A robot's forearm is open on both sides, for its belt on one and its cables on the other. Each side needs a removable cover, and one design should fit both.

Datum: the wrist's bend axis, with x forward, on the forearm's flat side face.

- Face: a tapered outline with a round front of 50 mm radius. It widens by 3.7° on each edge to 127 mm at x = -204. The rim is 5 mm wide.
- M3 threads, 9 mm deep, at (-36, ±45), (-110, ±50), (-184, ±55), (32.7, ±29.4) and (-198, 0).
- A 1 mm rubber gasket, 0.8 when squeezed, lies between.
- Behind one cover pulleys stand 7.5 mm out of the face; behind the other a moving cable loop reaches 9 mm.
- Coolant splash, IP65, and knocks from tools and fixtures.
- Hands and sleeves pass it, so nothing may protrude.

Two on each arm, 600 a year.

Knocks and a rubber gasket call for a stiff shell, and 600 a year is too few to repay a die. I sand cast it in A356, face the rim, drill, tumble and paint it. The outline is symmetrical about its length, so the same casting fits both sides.

It is 14 mm deep with a 4 mm roof, which leaves 10 mm inside. With the gasket's 0.8 mm, the pulleys clear by 3.3 mm and the cable loop by 1.8. The sides have 2° of draft and the outer edge an 8 mm round, which suits both the mould and passing sleeves.

Nine 12 mm bosses meet the threads, none more than 75 mm from the next, so the rubber is pressed all round. Each has a 3.4 mm hole and a 6.5 mm counterbore 7 mm deep, which sinks the screw head well below the surface. The 7 mm left under the head lets an M3 x 16 screw enter its thread by about 8 mm.

The part in FreeCAD (millimetres):

```python
"""Forearm cover. z points outward from its rim, which lies the squeezed gasket's 0.8 mm off the forearm's face."""

import math
import FreeCAD as App
import Part
from FreeCAD import Vector

WALL = 5
COVER_WALL, COVER_DEPTH, COVER_EDGE, COVER_GRIP = 4, 14, 8, 7
CLEARANCE = {3: 3.4, 4: 4.5, 5: 5.5, 6: 6.6, 8: 9}
HEAD = {3: 5.5, 4: 7, 5: 8.5, 6: 10, 8: 13}
FORK_R = 50
FORK_TAPER = 3.7
FORK_REAR = -204
DRAFT = math.tan(math.radians(2))


def polar(r, degrees, centre=(0, 0)):
    return (centre[0] + r * math.cos(math.radians(degrees)), centre[1] + r * math.sin(math.radians(degrees)))


def rim_at(piece, level):
    return [e for e in piece.Edges if abs(e.CenterOfMass.z - level) < 0.001]


def cover_cuts(size, spots, height=COVER_DEPTH):
    bores = [Part.makeCylinder((HEAD[size] + 1) / 2, height - COVER_GRIP, Vector(x, y, COVER_GRIP)) for x, y in spots]
    drills = [Part.makeCylinder(CLEARANCE[size] / 2, COVER_GRIP, Vector(x, y, 0)) for x, y in spots]
    return bores + drills


def cover_room(outline, inset, boss, spots):
    height = COVER_DEPTH - COVER_WALL
    room = Part.makeLoft([outline(inset), outline(inset + height * DRAFT, height)], True, True)
    room = room.makeFillet(COVER_EDGE - COVER_WALL, rim_at(room, height))
    bosses = [Part.makeCone(boss / 2 - COVER_DEPTH * DRAFT, boss / 2, COVER_DEPTH, Vector(x, y, 0)) for x, y in spots]
    return room.cut(bosses).removeSplitter()


def fork_half(x):
    """Half the forearm's height at x."""
    return FORK_R / math.cos(math.radians(FORK_TAPER)) - x * math.tan(math.radians(FORK_TAPER))


FORK_SIDE_SCREWS = [(x, way * round(fork_half(x) - 7)) for x in (-36, -110, -184) for way in (1, -1)]
FORK_NOSE_SCREWS, FORK_REAR_SCREW = [polar(FORK_R - 6, way * 42) for way in (1, -1)], (FORK_REAR + 6, 0)
FORK_COVER_SCREWS = [*FORK_SIDE_SCREWS, *FORK_NOSE_SCREWS, FORK_REAR_SCREW]  # 75 apart at most, all round


def fork_outline(inset=0, level=0, corner=12):
    x, y = polar(FORK_R - inset, 90 - FORK_TAPER)
    # every inset keeps the centres of the rear corners
    middle = FORK_REAR + corner
    centre = (middle, fork_half(middle) - corner / math.cos(math.radians(FORK_TAPER)))
    side, bend, rear = [polar(corner - inset, a, centre) for a in (90 - FORK_TAPER, 135 - FORK_TAPER / 2, 180)]

    def upper(p):
        return Vector(p[0], p[1], level)

    def lower(p):
        return Vector(p[0], -p[1], level)

    return Part.Wire([
        Part.LineSegment(upper((x, y)), upper(side)).toShape(),
        Part.Arc(upper(side), upper(bend), upper(rear)).toShape(),
        Part.LineSegment(upper(rear), lower(rear)).toShape(),
        Part.Arc(lower(rear), lower(bend), lower(side)).toShape(),
        Part.LineSegment(lower(side), lower((x, y))).toShape(),
        Part.Arc(lower((x, y)), Vector(FORK_R - inset, 0, level), upper((x, y))).toShape(),
    ])


def forearm_cover_room():
    return cover_room(fork_outline, WALL, 13, FORK_COVER_SCREWS)


def forearm_cover_shell():
    cover = Part.makeLoft([fork_outline(), fork_outline(COVER_DEPTH * DRAFT, COVER_DEPTH)], True, True)
    cover = cover.makeFillet(COVER_EDGE, rim_at(cover, COVER_DEPTH))
    return cover.cut(forearm_cover_room())


def make_forearm_cover():
    cover = forearm_cover_shell()
    return cover.cut(cover_cuts(3, FORK_COVER_SCREWS)).removeSplitter()  # sunk screws


result = make_forearm_cover()
Part.show(result)
```
